A paint can's lid is held by two locks. In each, this part turns 110° and hooks under the can's inward rim. Heights are in mm from the underside of the lid's flange, on the lock's axis, 33 mm from the can's.

- Lid bore: 10.95 mm at -5, narrowing to 10.1 at 20. A seal at -5 to -2.4 has a free bore of 10.3.
- Two opposite lugs in the bore, 34° wide, reach in to radius 3.3; soles at 16.5. They must hold the part down while unlocked, let it rise 1.9 while locking, and stop the turn at both ends.
- Rim: opening radius 42.5 and can wall radius 52 from the can's axis; underside at -5.5 to -7.5.
- Unlocked, it stays inside the opening.
- A knob covers the top from 38 to 42.5, in a 9.55 mm socket with two opposite keys about 145° wide, reaching in to radius 3. It pulls up with 53 N, through a 2.9 x 9.5 mm tapping screw whose head seats at 43.9.
- Fitted from below; paint solvents.
- 400,000 a year.

The load stays on for months, so I choose zinc over plastic, which would creep. Hot-chamber die casting also forms the ramps without machining.

Two opposite recesses, 144° wide, open upward from the ramps to the top. They let the stem pass the lugs during fitting, and 144° less the lug's 34° leaves the 110° turn. Each floor has a high flat, a 60° ramp rising 1.9 mm and a low flat. The ribs between the recesses key the knob.

The foot is a fan 80° wide and 5 mm thick, reaching up to 19.5 mm. Locked, it clears the can's wall by 1.7 mm. Its top slopes 12° toward the leading edge, to wedge under a deep rim.

For the seal there is a 10.6 mm land, wider than the ramps above it, with a cone to open the lip. An 8 mm core from below and a pocket under the foot save zinc.

The part in FreeCAD (millimetres):

```python
"""Lock stem. Its foot points along x, and swings toward y."""

import FreeCAD as App
import Part
from FreeCAD import Vector
from math import cos, radians, sin, sqrt, tan

WALL, DRAFT = 1.8, 1
LOCK_TURN, LOCK_RISE, RAMP_Z, RAMP_START, RAMP_TURN, LUG_SPAN = 110, 1.9, 16.5, 30, 60, 34
STEM_D = 10.3
CORE_D = 6.2
STEM_TOP = 42.5
STEM_DRAFT = 0.6
LAND_D = 10.6
LAND_TOP = 0
FOOT_R = (19.5, 17.5, 16.7)
FOOT_SPAN = 80
FOOT_HUB = 12
FOOT_TOP, FOOT_T, FOOT_EDGE = -7, 5, 0.6
FOOT_LEAD, FOOT_SLOPE = 3, 12  # the toe slopes, to wedge under a deep chime
SCREW_Z = 43.9
SCREW_L = 9.5
ZINC_PILOT = 2.7
LEAD_L = 1
RECESS = (LOCK_TURN + LUG_SPAN) / 2  # half the angle of the stem's recess


def polar(r, angle, z=0):
    return Vector(r * cos(radians(angle)), r * sin(radians(angle)), z)


def cone(d, z0, z1, draft):
    """A round of diameter d at z0 that narrows toward z1."""
    way = 1 if z1 > z0 else -1
    height = abs(z1 - z0)
    return Part.makeCone(
        d / 2, d / 2 - height * tan(radians(draft)), height, Vector(0, 0, z0), Vector(0, 0, way)
    )


def sector(z, r, start):
    """The outline of a recess's span from the angle start, clear of the axis and out past the stem."""
    end = start + 2 * RECESS
    return Part.makePolygon([
        polar(CORE_D / 4, start, z),
        polar(r, start, z),
        polar(r, start + RECESS, z),
        polar(r, end, z),
        polar(CORE_D / 4, end, z),
        polar(CORE_D / 4, start, z),
    ])


def ramp(z, start):
    """What lies under a lock's helical ramp, which rises from height z at the angle start."""
    spine = Part.Wire([Part.makeLine(Vector(0, 0, z), Vector(0, 0, z + LOCK_RISE))])
    helix = Part.makeHelix(360 / RAMP_TURN * LOCK_RISE, LOCK_RISE, 1).translated(Vector(0, 0, z))
    sweep = Part.BRepOffsetAPI.MakePipeShell(spine)
    sweep.setAuxiliarySpine(helix, True, 0)
    sweep.add(sector(z, 2 * STEM_D, start))
    sweep.build()
    sweep.makeSolid()
    return sweep.shape()


def recess():
    """One of the two opposite recesses in a lock stem, open upward; the ribs that they leave guide the stem and key the knob."""
    z = RAMP_Z - LOCK_RISE
    height = STEM_TOP + 1 - z
    # leaning back toward the axis drafts both sides alike
    lean = height * tan(radians(STEM_DRAFT)) / sin(radians(RECESS))
    return (
        Part.Face(sector(z, STEM_D, -RECESS))
        .extrude(Vector(-lean, 0, height))
        .cut(cone(CORE_D, z, STEM_TOP + 1, STEM_DRAFT))
    )


# high flat, ramp, low flat
cam = recess().cut(ramp(RAMP_Z - LOCK_RISE, LOCK_TURN / 2 - RAMP_START - RAMP_TURN))

heel, middle, toe = (polar(r, side * FOOT_SPAN / 2) for r, side in zip(FOOT_R, (-1, 0, 1)))
rim = Part.Arc(heel, middle, toe).toShape().Curve


def foot_arcs(x, r):
    """The arcs round the foot ahead of x, with radius r at the rear: centre, radius, first and last direction."""
    tips, rears, outs = [], [], []
    for tip, angle in ((toe, 100), (heel, -100)):
        hub = polar(FOOT_HUB / 2, angle)
        along = (tip - hub).normalize()
        near = hub - along * hub.dot(along)  # where the foot's side passes the axis
        out = Vector(near).normalize()
        depth = near.Length - 2 - rim.Center.dot(out)
        tips.append(rim.Center + out * depth + along * sqrt((rim.Radius - 2) ** 2 - depth**2))
        rear = near - out * r
        rears.append(rear + along * ((x + r - rear.x) / along.x))
        outs.append(out)
    ways = [(tip - rim.Center).normalize() for tip in tips]
    back = Vector(-1, 0, 0)
    return [
        (rim.Center, rim.Radius, ways[1], ways[0]),
        (tips[0], 2, ways[0], outs[0]),
        (rears[0], r, outs[0], back),
        (rears[1], r, back, outs[1]),
        (tips[1], 2, outs[1], ways[1]),
    ]


def outline(arcs, inset, z):
    """The closed outline of arcs and the lines between them, inset, at height z."""
    rounds = [
        [
            centre + way * (r - inset) + Vector(0, 0, z)
            for way in (start, (start + end).normalize(), end)
        ]
        for centre, r, start, end in arcs
    ]
    edges = []
    for points, following in zip(rounds, rounds[1:] + rounds[:1]):
        edges.append(Part.Arc(*points).toShape())
        if (following[0] - points[2]).Length > 1e-5:
            edges.append(Part.makeLine(points[2], following[0]))
    return Part.Wire(edges)


def layer(arcs, inset, z0, z1, draft):
    """A solid with the inset outline of arcs at z0 that narrows toward z1."""
    end = inset + abs(z1 - z0) * tan(radians(draft))
    return Part.makeLoft([outline(arcs, inset, z0), outline(arcs, end, z1)], True, True)


# the foot, whose rear end lies within its round hub
foot = foot_arcs(-3.4, 2)
parting = FOOT_TOP - WALL
edge_z = FOOT_TOP - FOOT_EDGE
edge_inset = (edge_z - parting) * tan(radians(2 * DRAFT))
layers = []
for inset, z0, z1, draft in (
    (0, parting, FOOT_TOP - FOOT_T, 2 * DRAFT),
    (0, parting, edge_z, 2 * DRAFT),
    (edge_inset, edge_z, FOOT_TOP, 45 + DRAFT),
):
    layers.append(layer(foot, inset, z0, z1, draft))
    layers.append(cone(FOOT_HUB - 2 * inset, z0, z1, draft))
part = layers[0].multiFuse(layers[1:]).removeSplitter()

slope = Part.Face(
    Part.makePolygon([
        Vector(-30, FOOT_LEAD, FOOT_TOP),
        Vector(-30, FOOT_LEAD + 20, FOOT_TOP - 20 * tan(radians(FOOT_SLOPE))),
        Vector(-30, FOOT_LEAD + 20, FOOT_TOP + 1),
        Vector(-30, FOOT_LEAD, FOOT_TOP),
    ])
).extrude(Vector(60, 0, 0))
part = part.cut(slope)

# the seal's land, its lead, and the stem
part = (
    part.fuse(cone(LAND_D + 0.1, FOOT_TOP - WALL, LAND_TOP, STEM_DRAFT))
    .fuse(cone(LAND_D - 0.1, LAND_TOP, LAND_TOP + LEAD_L, 15))
    .fuse(cone(STEM_D, FOOT_TOP, STEM_TOP, STEM_DRAFT))
    .removeSplitter()
)
for angle in (90, 270):
    part = part.cut(cam.rotated(Vector(0, 0, 0), Vector(0, 0, 1), angle))

# coring from below and the screw's pilot
part = part.cut(cone(8, FOOT_TOP - FOOT_T, RAMP_Z - LOCK_RISE - 1.6, 1.5))
part = part.cut(cone(ZINC_PILOT, STEM_TOP, SCREW_Z - SCREW_L - 0.8, 0.8))
pocket = foot_arcs(LAND_D / 2 - 1.4, 0.8 + 1.4)
pocket_top = FOOT_TOP - FOOT_T / 2
part = part.cut(layer(pocket, 1.4, FOOT_TOP - FOOT_T, pocket_top, 4 * DRAFT)).removeSplitter()
part = part.makeFillet(
    0.5,
    [
        edge
        for edge in part.Edges
        if edge.CenterOfMass.x > 0 and abs(edge.CenterOfMass.z - pocket_top) < 0.05
    ],
)

result = part
Part.show(result)
```
